One crank of a prosthetic ankle carries a magnetic angle sensor over the end of its axle. Design what holds the sensor board there. 10 a year.

Zero is the crank's outer face, on the axle's axis; x runs along the crank.
- The crank's end is round, 15 mm across and 4.5 mm thick. From x = 2.6 straight flanks narrow it to 10 mm at x = 8. It has holes for M2 screws at x = 12.5 and 17.5. From x = 24 another part sweeps past.
- The axle's cap, 12 mm across, turns inside. The magnet on it ends 2.8 mm above zero.
- The board is 14 mm across and 1 mm thick, with a flat 6 mm from its centre toward the screws. Its chip stands 1 mm proud toward the magnet and should stay about 0.6 mm from it.
- A lead of 1.5 mm leaves sideways.

The board must sit on the axis within about 0.05 mm and can't be allowed to turn. There is dust, but no load beyond the lead's tug.

The sensor reads true only if board and magnet share an axis, and two M2 screws in clearance holes can't ensure that. The holder is therefore centred by the crank itself: a skirt reaches 2 mm down round its round end, with 0.05 mm of play. It is cut away beyond x = 3.1 (`SKIRT_END`), because the crank's flanks leave the round at x = 2.6 and lie outside its circle: a skirt that ran on to x = 3.5 would bite 0.03 mm into them with its two ends. At 3.1 the ends clear the flanks by 0.01 mm and still keep the cup within 0.03 mm along the crank.

Above it the same 15.05 mm bore gives the turning cap its room. A pocket with a flat then takes the board, also with 0.05 mm, and clocks it. Its floor lies at 5.4 mm, which puts the chip's face at 3.4 and leaves the 0.6 mm gap. The pocket is open toward the magnet, and its flat alone would let the board turn by about 1 degree, so the board is glued in against the floor.

The cup is 19 mm across and 6.6 mm high, with 2 mm walls. An ear 2.5 mm thick carries both screws and ends at x = 21. A 2.6 mm hole lets the lead out. Left open round the 1.5 mm lead, it would let in dust, and nothing would take the tug. It is therefore filled with neutral-cure silicone once the lead is through and the board glued in. The silicone is wiped flush with the bore, 1.5 mm clear of the turning cap, and cures before the holder goes onto the crank.

PET doesn't disturb the magnet's field and holds such fits when milled. Skirt and board seat are cut in one clamping.

The part in CadQuery (millimetres):

```python
"""Encoder holder. A cup on z = 0 that holds an encoder board over the axle's magnet."""

import math
import cadquery as cq

CLEAR = {1.6: 1.8, 2: 2.4, 2.2: 2.6, 2.5: 2.9, 2.9: 3.3, 3: 3.4, 4: 4.5, 5: 5.5, 6: 6.6}
LINK_EYE = 7.5
HOLDER_SCREWS = (12.5, 17.5)  # along the rear crank
ENCODER_D, ENCODER_FLAT, ENCODER_ROOM, ENCODER_FIT, CUP_TOP, EAR_T = 14, 6, 5.4, 0.05, 6.6, 2.5
HOLDER_R, HOLDER_SKIRT, SKIRT_END = 9.5, 2, 3.1  # the skirt fits round the rear crank's eye, and its ends clear the flanks
CUP_LEAD = 2.6  # filled with silicone round the lead
HOLDER_LEAD_Z = 2.7


def ear(length, r0, r1, thickness):
    """A plate wrapped round a circle at the origin and a smaller one at x = length."""
    c = (r0 - r1) / length
    s = math.sqrt(1 - c**2)
    return (
        cq.Workplane("XY")
        .moveTo(r0 * c, -r0 * s)
        .lineTo(length + r1 * c, -r1 * s)
        .threePointArc((length + r1, 0), (length + r1 * c, r1 * s))
        .lineTo(r0 * c, r0 * s)
        .threePointArc((-r0, 0), (r0 * c, -r0 * s))
        .close()
        .extrude(thickness)
    )


def encoder_board(z0, z1, play=0):
    """The board's round outline with its flat, from z0 to z1."""
    r, flat = (ENCODER_D + play) / 2, ENCODER_FLAT + play
    y = math.sqrt(r**2 - flat**2)
    return (
        cq.Workplane("XY", origin=(0, 0, z0))
        .moveTo(flat, y)
        .threePointArc((-r, 0), (flat, -y))
        .close()
        .extrude(z1 - z0)
        .edges("|Z")
        .fillet(2.1)
    )


def encoder_pocket(mouth, lead):
    """The room for the magnet, the seat that centres the board and clocks it by its flat, and a hole for its lead."""
    seat = ENCODER_ROOM - 1.2
    return (
        cq.Workplane("XY", origin=(0, 0, mouth))
        .circle((2 * LINK_EYE + ENCODER_FIT) / 2)
        .extrude(seat - mouth)
        .union(encoder_board(seat, ENCODER_ROOM, ENCODER_FIT))
        .union(cq.Workplane("XZ", origin=(0, 0, lead)).circle(CUP_LEAD / 2).extrude(12))
    )


cup = cq.Workplane("XY", origin=(0, 0, -HOLDER_SKIRT)).circle(HOLDER_R).extrude(HOLDER_SKIRT + CUP_TOP)
skirt_gap = cq.Workplane("XY").box(20 - SKIRT_END, 40, HOLDER_SKIRT, centered=(False, True, False)).translate((SKIRT_END, 0, -HOLDER_SKIRT))
screws = cq.Workplane("XY").pushPoints([(x, 0) for x in HOLDER_SCREWS]).circle(CLEAR[2] / 2).extrude(EAR_T)

holder = (
    ear(HOLDER_SCREWS[1], HOLDER_R, 3.5, EAR_T)
    .union(cup)
    .cut(encoder_pocket(-HOLDER_SKIRT, HOLDER_LEAD_Z))
    .cut(skirt_gap)
    .cut(screws)
)

result = holder
```
